In a two-jaw gripper for objects up to 40 mm wide, this part is turned by a servo and must turn the opposite jaw equally the other way. Datum: the servo axis, x toward the tips with the jaws shut. The opposite jaw, also 3 mm thick, pivots 32 mm to the side, at y = -32. The servo's double-arm horn has pilot holes at 4.5, 6.5 and 8.5 mm radius, and a centre screw with a 3.8 mm head, driven from above. Two separate finger plates sit above and below on M3 columns at (30.6, 0) and (59, -9.3); all grip between x = 59 and 79, on the line midway between the pivots. The servo stalls at 0.18 N m, and all of it may reach the opposite jaw. The jaws must open at least 55° each. One per gripper, 1,000 a year.

Equal and opposite motion on 32 mm centres calls for two equal gears, so I cut wheel and finger as one 3 mm acrylic plate by laser. Module 2 gives 16 teeth to the circle. Fifteen are cut, and the finger takes the place of the sixteenth.

With all the torque going to the other jaw, a tooth carries 0.18 / 0.016 = 11 N. At worst this acts at the tip, 4.3 mm above a root 2.9 mm thick, and makes about 11 MPa there. Acrylic breaks near 70 MPa. Backlash of 0.3 mm keeps laser-cut flanks from binding.

The neck is 8 mm wide, with a 10 mm wide web where it leaves the wheel. The finger then sweeps sideways to the gripping line and stops 0.1 mm short of it, so the tips close without jamming. Eight serrations, 0.8 mm deep, help to hold the object. The horn screws sit at 6.5 mm radius round a 5 mm hole for the centre screw.

The model, in FreeCAD:

```python
"""Driven jaw."""

import math

import FreeCAD as App
import Part
from FreeCAD import Vector

T = 3  # clear acrylic
M3_HOLE = 3.2
M2_HOLE = 2.2
HORN_HOLES = (4.5, 6.5, 8.5, 10.5, 12.5, 14.5)
HORN_NEAR = HORN_HOLES[1]
HORN_ACCESS = 5  # for the centre screw
MODULE, TEETH, PRESSURE_ANGLE, BACKLASH, TOOTH_TIP_R = 2, 16, 20, 0.3, 17.8
JAW_CENTRES = MODULE * TEETH
NECK_W = 8
KNEE = 38.5
JAW_TIP = 79
JAW_TIP_W = 5.5
GRIP_FACE, GRIP_START = 0.1 - JAW_CENTRES / 2, 59
SERRATIONS, SERRATION_H = 8, 0.8
FINGER_HOLES = [(30.6, 0), (59, -9.3)]
JAW_HORN_ANGLE = -65


def polar(r, degrees):
    return Vector(r * math.cos(math.radians(degrees)), r * math.sin(math.radians(degrees)), 0)


def horn_holes(radius, angle):
    holes = [Part.makeCylinder(HORN_ACCESS / 2, T)]
    for a in (angle, angle + 180):
        holes.append(Part.makeCylinder(M2_HOLE / 2, T, polar(radius, a)))
    return holes


def finger(start):
    """A finger along X from start; its serrated face looks to -Y."""
    half, pitch = NECK_W / 2, (JAW_TIP - GRIP_START) / SERRATIONS
    teeth = [Vector(GRIP_START + k * pitch / 2, GRIP_FACE + SERRATION_H * (k % 2), 0) for k in range(2 * SERRATIONS + 1)]
    neck_end = Vector(KNEE - 3, -half, 0)
    outline = Part.makePolygon(teeth + [
        Vector(JAW_TIP, GRIP_FACE + JAW_TIP_W, 0),
        Vector(KNEE, half, 0),
        Vector(start, half, 0),
        Vector(start, -half, 0),
        neck_end,
    ])

    # arc tangent to the neck, down to the first serration
    dx, dy = teeth[0].x - neck_end.x, neck_end.y - teeth[0].y
    arc_r = (dx**2 + dy**2) / (2 * dy)
    half_sweep = math.atan2(dy, dx)
    middle = neck_end + Vector(arc_r * math.sin(half_sweep), -arc_r * (1 - math.cos(half_sweep)), 0)
    arc = Part.Arc(neck_end, middle, teeth[0]).toShape()

    body = Part.Face(Part.Wire(outline.Edges + [arc])).extrude(Vector(0, 0, T))

    upright = [e for e in body.Edges if e.BoundBox.ZLength > T / 2]
    body = body.makeFillet(12, [e for e in upright if abs(e.CenterOfMass.x - KNEE) < 0.01])
    upright = [e for e in body.Edges if e.BoundBox.ZLength > T / 2]
    body = body.makeFillet(1, [
        e for e in upright
        if abs(e.CenterOfMass.x - start) < 0.01
        or e.CenterOfMass.x > JAW_TIP - 0.01 and e.CenterOfMass.y > GRIP_FACE + 1
    ])
    return body.cut([Part.makeCylinder(M3_HOLE / 2, T, Vector(x, y, 0)) for x, y in FINGER_HOLES])


def gear(angles):
    """The jaw's wheel, with an involute tooth at each angle."""
    pitch_r = JAW_CENTRES / 2
    root_r, base_r = pitch_r - 1.25 * MODULE, pitch_r * math.cos(math.radians(PRESSURE_ANGLE))

    def involute(r):
        a = math.acos(base_r / r)
        return math.degrees(math.tan(a) - a)

    def half(r):
        return 90 / TEETH - math.degrees(BACKLASH / 4 / pitch_r) + involute(pitch_r) - involute(r)

    radii = (base_r, pitch_r + 0.2, TOOTH_TIP_R - 0.4)
    teeth = []
    for angle in angles:
        flanks = [[polar(r, angle + side * half(r)) for r in radii] for side in (-1, 1)]
        roots = [polar(root_r - 0.5, angle + side * half(base_r)) for side in (-1, 1)]
        edges = Part.makePolygon([flanks[1][0], roots[1], roots[0], flanks[0][0]]).Edges
        edges.append(Part.Arc(*flanks[0]).toShape())
        edges.append(Part.Arc(flanks[0][-1], polar(TOOTH_TIP_R, angle), flanks[1][-1]).toShape())
        edges.append(Part.Arc(*flanks[1][::-1]).toShape())
        teeth.append(Part.Face(Part.Wire(edges)).extrude(Vector(0, 0, T)))
    return Part.makeCylinder(root_r, T).multiFuse(teeth)


jaw = gear([k * 360 / TEETH for k in range(1, TEETH)])
web = Part.makeBox(14.2, NECK_W + 2, T, Vector(0, -(NECK_W + 2) / 2, 0))  # web between the neck and the first teeth
jaw = jaw.multiFuse([finger(0), web]).removeSplitter()
jaw = jaw.cut(horn_holes(HORN_NEAR, JAW_HORN_ANGLE))

result = jaw
Part.show(result)
```
